An effusion cell evaporates metal from a crucible inside a cage of heating wire at up to 1,200 °C. Two ceramic rings guide the wire. The lower ring must stand well off the cell's steel base, and the upper one must be held above the lower. One design should do both jobs.

- Rings: each has a spigot 27 mm across on both sides of a collar 31 mm across and 1.5 mm thick.
- Base: a flat-bottomed recess 28 mm across. Parts inside it stand 34 mm high.
- Crucible: its bottom is 60 mm above the recess's floor, the underside of its rim 109 mm. The wire's bends need 3 mm above the upper collar.
- Wire: its outer edge runs on a 24.8 mm circle and must not be touched.
- Heater power is 400 W; little of it should reach the base.
- Ultra-high vacuum. Two per cell and two cells per system: 20 a year.

Among metals, only refractory ones stay clean in vacuum at 1,200 °C, and tantalum sheet can be rolled and welded. The tube is 0.3 mm thick, 27.2 mm inside and 50 mm long.

One length serves both places. As a stand it clears the 34 mm of parts inside it and starts the heated zone just below the crucible. As a spacer it brings the wire's bends to 2 × 50 + 2 × 1.5 + 3 = 106 mm, under the crucible's rim at 109 mm.

The bore slips over the rings' 27 mm spigots with 0.2 mm of play, and the collars bear on its ends. Outside, 27.8 mm fits the base's 28 mm recess. The wire keeps about 1.2 mm of distance all round.

The thin wall holds back heat. With 1,000 K between its ends, the stand leads 57 × 25.9e-6 × 1,000 / 0.05 = 30 W to the base; a wall of 0.6 mm would lead twice that. Around the wire, the same sheet also works as a radiation shield.

CAD program (build123d, mm):

```python
"""Cage shield."""

from build123d import *

SHIELD_T = 0.3
BASE, CUT = (Align.CENTER, Align.CENTER, Align.MIN), Mode.SUBTRACT


def disc(d, z0, z1, *at, mode=Mode.ADD):
    with Locations(*[(x, y, z0) for x, y in at or [(0, 0)]]):
        Cylinder(d / 2, z1 - z0, align=BASE, mode=mode)


def bore(d, z0, z1, *at):
    disc(d, z0, z1, *at, mode=CUT)


CAGE_D = 27
CAGE_L = 50
od = CAGE_D + 0.2 + 2 * SHIELD_T
hole = CAGE_D + 0.2
length = CAGE_L
lead_in = 0

with BuildPart() as piece:
    disc(od, 0, length)
    if lead_in:
        chamfer(piece.edges().filter_by(GeomType.CIRCLE), lead_in)
    if hole:
        bore(hole, 0, length)

result = piece.part
```
